A lift table's rollers are carried on one side only, each by a pin fixed in the end of a scissor arm. Please design that pin; we use 1,200 a year.

Measure outward from the inner face of the arm's seat. The seat is a 30 mm bore from 0 to 40 mm. The roller lies from 41 to 95 mm, with a 30 mm dry bush from 50 to 90 mm and a recess 40 mm wide in its outer 5 mm. The pin must keep the roller on, yet nothing may reach beyond 95 mm. On the base it can only be fitted from outside, through a 40 mm hole. At 0 mm a forked keeper, 4 mm thick with a 20.3 mm slot, must hold it against turning and sliding.

The normal load is 8 kN at 70 mm. During service the roller is blocked with 23.5 kN at 89 mm.

The pin is a cantilever from the seat's outer edge. The normal load acts 30 mm out and gives about 90 MPa. The service load at 49 mm gives 1.15 kNm and 435 MPa, too much for mild steel, so the pin is 42CrMo4, hardened. It is ground to 29.95 mm to run in the bush.

A 38 mm head, 4 mm thick, retains the roller. It passes the 40 mm hole and lies inside the roller's recess, ending at 94.5 mm. The roller has 1.5 mm of end play between head and seat. A 2 mm wide relief under the head lets the grinding wheel run out.

At the other end two milled flats, 20 mm apart and 4.5 mm long, take the fork. The full diameter continues for 5 mm beyond them, so the keeper also stops the pin sliding out. All the fixing is thus on the inside, where a hexagon key can reach.

CAD program (FreeCAD, mm):

```python
"""Roller pin."""

import FreeCAD as App
import Part
from FreeCAD import Vector

ARM_T = 20
PLAY = 1
ROLLER_BUSH = (30, 34, 40)
ROLLER_W = 54
ROLLER_RECESS, ROLLER_HEAD = (40, 5), (38, 4)  # the pin's head lies in the roller
PAD_T = 20
RUNNING_FIT = 0.05
KEEPER_T = 4
PIN_FLATS = 20
PIN_END = 5
FLATS_Z, PIN_RELIEF = (-KEEPER_T - 0.3, 0.2), 2
ROLLER_SEAT = PAD_T + ARM_T
ROLLER_PIN = (ROLLER_BUSH[0], ROLLER_SEAT + 1.5 * PLAY + ROLLER_W - ROLLER_RECESS[1])


def kept_pin(d, length, head):
    """A pin with two flats for its keeper; z = 0 is the face that the keeper lies on."""
    r, (z0, z1) = (d - RUNNING_FIT) / 2, FLATS_Z
    start = z0 - PIN_END
    rim, top = head[0] / 2, length + head[1]
    root = (d - 1) / 2
    half_section = [
        (0, start),
        (r - 1, start),
        (r, start + 1),
        (r, length - PIN_RELIEF),
        (root, length - PIN_RELIEF),
        (root, length),
        (rim, length),
        (rim, top - 1),
        (rim - 1, top),
        (0, top),
        (0, start),
    ]
    profile = Part.Face(Part.makePolygon([Vector(x, 0, z) for x, z in half_section]))
    pin = profile.revolve(Vector(0, 0, 0), Vector(0, 0, 1), 360)
    flats = [
        Part.makeBox(d, d, z1 - z0, Vector(-d / 2, y, z0))
        for y in (-PIN_FLATS / 2 - d, PIN_FLATS / 2)
    ]
    return pin.cut(flats)


result = kept_pin(*ROLLER_PIN, ROLLER_HEAD)
Part.show(result)
```
